Staff open a pool robot's filter by hand, with a quarter turn of this part on the hull's underside. Taking the hull's face and the pivot as datum, the lid's edge is 3 mm thick and starts 10 mm away, and it may stand 1.2 mm proud before it is drawn in; nothing may hang lower than 8 mm. The pivot is a shoulder screw, 7 mm across and 5 long with a head of 11 x 2.7 mm, and under the head a wave spring presses with 23 N at 2.8 mm high, and with 15.5 N more for each further millimetre, until it is solid at 1.5 mm. The hull has a cross of grooves 0.7 mm deep with 40 degree flanks round the pivot, and behind it, away from the lid, a stop wall 7 mm high that, seen from below and facing the lid, starts 3.5 mm to the right of the line from pivot to lid and runs square away from that line, its near face 7.8 mm from the pivot. Chlorinated water; 8,000 a year.

It slides, clicks and gets wet, so it is moulded in acetal, which needs no grease. The 5 mm shoulder less the spring's 2.8 leaves 2.2 mm for the web that the spring presses on. The screw's head sinks into the hub, and nothing passes the 8 mm limit.

The blade reaches 28 mm from the pivot, 18 of them over the lid, with its upper face 3 mm down, where the lid's edge lies. Its leading side slopes by 1.2 mm over 5, so that turning it draws a proud lid home while the spring gives.

Four ridges on the hub, 0.7 mm high, drop into the hull's grooves every quarter turn. I expect about 11 N at the finger to leave a notch, to be tested. A short tail meets the stop's end when the latch is shut, and the blade's side meets the wall when it is open.

The blade is hollowed from below to about 2.8 mm, which keeps it from sinking in the mould.

CAD program (build123d, mm):

```python
"""Latch. The hub's upper face is z = 0. The blade's leading edge is a ramp, which draws the lid home against the spring."""

from math import radians, tan
from build123d import *

WALL = 3
DRAFT = 1
RIB_DRAFT = 0.6
FLOOR_Z = 26
BELLY_Z = 18
LATCH_REACH = 28
LATCH_W = 15.6
LATCH_TAIL = (11, 7)
LATCH_H = FLOOR_Z - BELLY_Z
LATCH_WEB = 2.2
LATCH_RAMP = (5, 1.2)
DETENT_H, DETENT_FLANK = 0.7, 40  # four ridges on the hub click into the hull's grooves, shut and open: about 11 N at the finger, to be tested
PIVOT = (7, 5, 7)
PIVOT_HEAD = (11, 2.7)


def slope(angle):
    return tan(radians(angle))


def outline(points, radius=0):
    with BuildSketch() as sketch:
        Polygon(*points, align=None)
        if radius:
            fillet(sketch.vertices(), radius)
    return sketch.face() if sketch.face().normal_at().Z > 0 else -sketch.face()


def mirrored(half):
    """A full outline from its right half."""
    return [*half, *((-x, y) for x, y in reversed(half) if x)]


def rounded(length, width, radius, at=(0, 0)):
    with BuildSketch() as sketch:
        with Locations(at):
            RectangleRounded(length, width, radius) if radius else Rectangle(length, width)
    return sketch.face()


def drafted(face, z0, z1, draft=DRAFT):
    """The face at z0, narrowing toward z1."""
    with BuildPart() as part:
        extrude(face, amount=abs(z1 - z0), taper=draft)
    return Pos(Z=z0) * (part.part if z1 > z0 else part.part.mirror(Plane.XY))


def turned(points):
    """A profile of radii and heights, revolved about Z."""
    with BuildPart() as part:
        with BuildSketch(Plane.XZ):
            Polygon(*points, align=None)
        revolve(axis=Axis.Z)
    return part.part


def post(d, z0, z1, draft=0):
    """A round of diameter d at z0 that narrows toward z1, or widens if the draft is negative."""
    return turned([(0, z0), (d / 2, z0), (d / 2 - abs(z1 - z0) * slope(draft), z1), (0, z1)])


def bar(face, x0, x1):
    """A section of y and z, run along X."""
    return Solid.extrude(Plane.YZ.offset(x0) * face, (x1 - x0, 0, 0))


def detent(reach, play=0):
    """A cross of ridges on z = 0."""
    tip = 0.2 + play
    ridge = bar(outline(mirrored([(tip + DETENT_H / slope(DETENT_FLANK), 0), (tip, DETENT_H)])), PIVOT[0] / 2 + 0.8 - 6 * play, reach)
    return [Rot(Z=turn) * ridge for turn in (0, 90, 180, 270)]


r, (ramp_w, ramp_h) = LATCH_W / 2, LATCH_RAMP
with BuildPart() as part:
    add(drafted(rounded(LATCH_REACH + 4, LATCH_W, 4, (LATCH_REACH / 2 - 2, 0)), -LATCH_H, -WALL, RIB_DRAFT).split(Plane.YZ))
    add(bar(outline([(-r - ramp_w, -WALL - 2 * ramp_h), (ramp_w - r, -WALL), (-r - ramp_w, -WALL)]), 0, LATCH_REACH), mode=Mode.SUBTRACT)
    add(drafted(rounded(LATCH_REACH - r - 2.4, LATCH_W - 4.4, 1.8, ((LATCH_REACH + r - 2) / 2, 0)), -LATCH_H, -WALL - 2.8), mode=Mode.SUBTRACT)
    add(drafted(rounded(*LATCH_TAIL, 0, (-LATCH_TAIL[0] / 2, 0)), -LATCH_H, -LATCH_H + 3.5, RIB_DRAFT))
    add(post(LATCH_W - 0.1, -LATCH_H, 0, RIB_DRAFT))
    add(detent(r - 0.4))
    add(post(PIVOT_HEAD[0] + 0.6, -LATCH_H, -LATCH_WEB, DRAFT), mode=Mode.SUBTRACT)
    add(post(PIVOT[0] + 0.2, -LATCH_WEB, 0), mode=Mode.SUBTRACT)

result = part.part
```
